Three threaded rods from the barn roof hold each length of our robot's rail. This part joins a rod to the rail.

The rod is M20, vertical, over the rail's centre line, and gets a locknut. It should enter about 30 mm so that the height can be set. The part stands in the top of an upright steel web, 8 mm thick and 70 wide, welded to the pipe. The web has a square notch, 28.4 wide and 30 deep, whose floor is 65 above the pipe's crown. Web and rail are mild steel and are hot-dip galvanised together with this part.

When the robot stops right under one hanger, nearly all its weight hangs there: allow 10 kN, straight down, many times a day. The robot's wheels pass on both sides below the notch, so nothing may reach lower than its floor.

180 a year.

Round bar suits a part that is only a thread and a weld seat. At 180 a year it is drilled, tapped and parted off on a lathe. Mild steel S235 welds to the web and takes zinc with it. The bath also leaves zinc in the thread, too much for the rod to enter. So the rail is dipped with the sockets lying on their sides, which lets them fill and drain, and an M20 tap is run down each thread afterwards.

The diameter is 28 mm, which drops into the notch with 0.2 mm each side and can be welded along both flanks, 30 mm high. Round the M20 thread that leaves 302 mm² of steel, so 10 kN gives 33 MPa, low enough for a load that comes and goes daily.

It is 55 mm long. The thread is 34 mm deep, so the rod can enter its 30 mm with 4 mm left for setting the height. The drill goes to 42 mm, which leaves a closed bottom 13 mm thick. The upper 25 mm stands clear of the web, and its flat top is the seat for the locknut. A 1 mm chamfer breaks the top edge.

The model, in OpenSCAD:

```openscad
// Hanger socket.

$fn = 96;

THREAD = 20;
PITCH = 2.5;
SOCKET = [[0, 0], [14, 0], [14, 54], [13, 55], [0, 55]];
SOCKET_TAP = [34, 42];  // depths of the thread and of its tapping hole

eps = 0.01;

module hole(d, depth) {
    translate([0, 0, -depth])
        cylinder(d = d, h = depth + eps);
}

module blind_thread(d, pitch, depths) {
    hole(d, depths[0]);
    hole(d - pitch, depths[1]);
}

module socket() {
    difference() {
        rotate_extrude()
            polygon(SOCKET);
        translate([0, 0, SOCKET[4][1]])
            blind_thread(THREAD, PITCH, SOCKET_TAP);
    }
}

socket();
```
